- Holds the lower ends of both kingpins under a model truck's front axle.
- Datum: midway between the kingpins, in the plane where the frame's posts end; x left, z up, mm.
- Kingpins: steel, 3 across, at x ±28, ending at z −2.5. Their spacing scatters by up to 0.4. They must not drop out.
- Frame posts: 6 across at x ±16.8, with pilots for 2 x 8 screws whose heads are 3.8 across and 1.7 high.
- Knuckles swing on the pins, from z 0.3 up.
- Each tyre's inner face passes 4.5 from its kingpin's axis at every steering angle.
- The road is at z −13.7; keep 8 clear of it.
- Side load about 2 N at each pin.
- Indoors; 150 a year.

A straight bar does the job: 63.6 mm long, 7.6 mm wide and 3.8 mm thick. Its ends are rounded about the kingpins at 3.8 mm, so the tyres pass 0.7 mm away at any lock. The underside stays 9.9 mm above the road.

Blind seats 2.5 mm deep take the pins, and the 1.3 mm below them shuts the pins in without any clip. The left seat is round at 3.2 mm. The right one is a slot of 3.2 x 3.6 mm along the bar, as two round seats could bind when the spacing is off. Fore and aft, both hold equally well.

The screw heads sink 1.8 mm into 4.5 mm wells and clamp 2 mm of plastic. PETG is printed flat and solid in 0.1 mm layers, pin seats down, so the layers run along the bar and the screw wells open upward, with clean faces for the heads. Only the floors of the pin seats are bridged, over 3.2 mm; any strand that sags there is trimmed, as the pins reach right to them.

CAD program (CadQuery, mm):

```python
"""Axle beam."""

import math
import cadquery as cq

SIDES = (1, -1)
PUSH = 0.2
RUN = 0.3
LEAD = 0.4
CLEAR = 2.4
HEAD_ROOM = 4.5
THIN = 1.2
AXLE_Z = 20
KINGPIN_X = 28
KINGPIN = (3, 24)
KNUCKLE_H = 12
KNUCKLE_R = 3.5
ARM_IN = 2.8
BEAM_T = 3.8
POST_D = 6
STOP_ANGLE = 34
POST_X = KINGPIN_X - (ARM_IN + KNUCKLE_R + POST_D / 2) / math.cos(math.radians(STOP_ANGLE))
BEAM_TOP = AXLE_Z - KNUCKLE_H / 2 - RUN
KINGPIN_Z = BEAM_TOP - BEAM_T + THIN + 0.1

seat_d = KINGPIN[0] + PUSH
seat_depth = BEAM_TOP - KINGPIN_Z
beam_w = 2 * KNUCKLE_R + 0.6

beam = (
    cq.Workplane("XY", origin=(0, 0, -BEAM_T))
    .slot2D(2 * KINGPIN_X + beam_w, beam_w)
    .extrude(BEAM_T)
)

# a round seat for the left kingpin, and a short slot for the right one
beam = (
    beam.faces(">Z").workplane(origin=(0, 0, 0))
    .pushPoints([(KINGPIN_X, 0)])
    .circle(seat_d / 2)
    .cutBlind(-seat_depth)
    .faces(">Z").workplane(origin=(0, 0, 0))
    .pushPoints([(-KINGPIN_X, 0)])
    .slot2D(seat_d + 2 * PUSH, seat_d)
    .cutBlind(-seat_depth)
)

# lead-in around the mouths of both seats
beam = beam.edges(
    cq.selectors.BoxSelector((-KINGPIN_X - 2, -2, -0.1), (KINGPIN_X + 2, 2, 0.1))
).chamfer(LEAD)

# screw holes for the posts, with room for the heads underneath
beam = (
    beam.faces("<Z").workplane(origin=(0, 0, 0))
    .pushPoints([(s * POST_X, 0) for s in SIDES])
    .cboreHole(CLEAR, HEAD_ROOM, BEAM_T - 2)
)

result = beam
```
